The truck's thin plastic top cover holds a stop button and a battery isolator, which people hit hard. Give them a firm base that also carries the cover's left side.

Everything lies on a 13° slope. Datum: the rear end of the body side's top edge, carried straight across to the centre line; u down the slope, y to the left, n square to the slope.

- Body side: inner face at y 435, M5 screws at u 26 and 78, n −18.
- Cover: underside at n 27, M5 screws at u 36 and 68, y 405. Its edge is rounded to 11 mm inside.
- Stop button at (112, 360) and isolator at (120, 295), both for 22.3 mm holes.
- A mast upright fills u below 18, up to y 394. A post ends at y 248.

Design for a 400 N blow on either knob. The screws are reached from outside only. 400 a year.

The isolator is the worse case: 400 N × 140 mm from the body side is 56 N m. At the row of side screws, 123 mm of 3 mm sheet remains and sees about 300 MPa on average. S235 would yield there. S355 has a little in hand, to be tested because the isolator sits off the middle.

The bracket is one laser-cut sheet with one bend. Its top lies against the cover from y 250 outwards, and its flange runs down inside the body wall. The bend has a 14 mm inner radius and so 17 mm outside, which stays clear of the cover's rounded edge.

It spans u 14 to 150. Inside y 398 its rear edge steps back to u 24, which clears the mast upright by about 6 mm.

Nobody can hold a nut behind it, so four 6.4 mm holes take self-clinching M5 nuts. Zinc plating protects it where the cover would rub paint off.

CAD program (FreeCAD, mm):

```python
"""Left top bracket."""

import math

import FreeCAD as App
import Part
from FreeCAD import Vector

CLINCH_HOLE = {4: 5.4, 5: 6.4}  # self-clinching nuts
BODY_Y = 440
SHELL_T = 5
LEG_Y = 334
LEG_GAP = 90
CHEEK_T = 15
LEG_HALF = LEG_GAP / 2 + CHEEK_T
OUTER_Y = LEG_Y + LEG_HALF
ABS_T = 3
TOP_H = 30
TOP_R = 14
TOP_MAST_NOTCH = 22
STOP_BUTTON = (112, 360)
ISOLATOR = (120, 295)
PANEL_HOLE = 22.3  # IEC 60947-5-1
TOP_BRACKET_T, TOP_BRACKET_U, TOP_BRACKET_Y = 3, (14, 150), (335, 250)  # right and left one
TOP_SCREW_U, TOP_SCREW_DROP, TOP_COVER_SCREW_U, TOP_SCREW_Y = (26, 78), 18, (36, 68), 405
X, Y, Z = Vector(1, 0, 0), Vector(0, 1, 0), Vector(0, 0, 1)


def block(xs, ys, zs):
    size = [b - a for a, b in (xs, ys, zs)]
    return Part.makeBox(*size, Vector(xs[0], ys[0], zs[0]))


def holes(d, depth, way, *places):
    """Holes from each place along one way."""
    return [Part.makeCylinder(d / 2, depth, Vector(*place), way) for place in places]


def bent(x, inner, wall, top, bottom, thickness, radius):
    """The section of a bent sheet; radius is the inner one."""
    bend_y, bend_z = wall - radius - thickness, top - radius - thickness

    def arc(r):
        d = r * math.sqrt(0.5)
        return Part.Arc(
            Vector(x, bend_y, bend_z + r),
            Vector(x, bend_y + d, bend_z + d),
            Vector(x, bend_y + r, bend_z),
        ).toShape()

    def line(a, b):
        return Part.LineSegment(Vector(x, *a), Vector(x, *b)).toShape()

    back, under = wall - thickness, top - thickness
    return Part.Face(Part.Wire([
        line((inner, top), (bend_y, top)),
        arc(radius + thickness),
        line((wall, bend_z), (wall, bottom)),
        line((wall, bottom), (back, bottom)),
        line((back, bottom), (back, bend_z)),
        arc(radius),
        line((bend_y, under), (inner, under)),
        line((inner, under), (inner, top)),
    ]))


TOP_HOLES = [STOP_BUTTON, ISOLATOR]

(rear, front), inner = TOP_BRACKET_U, TOP_BRACKET_Y[1]
wall, top = BODY_Y - SHELL_T, TOP_H - ABS_T

bracket = bent(rear, inner, wall, top, -2 * TOP_SCREW_DROP, TOP_BRACKET_T, TOP_R).extrude(X * (front - rear))
cuts = [block((rear, TOP_MAST_NOTCH + 2), (inner, OUTER_Y + 4), (0, top))]
cuts += holes(CLINCH_HOLE[5], TOP_BRACKET_T, -Y, *((u, wall, -TOP_SCREW_DROP) for u in TOP_SCREW_U))
cuts += holes(CLINCH_HOLE[5], TOP_BRACKET_T, -Z, *((u, TOP_SCREW_Y, top) for u in TOP_COVER_SCREW_U))
cuts += holes(PANEL_HOLE, TOP_BRACKET_T, -Z, *((u, y, top) for u, y in TOP_HOLES))

result = bracket.cut(cuts).removeSplitter()
Part.show(result)
```
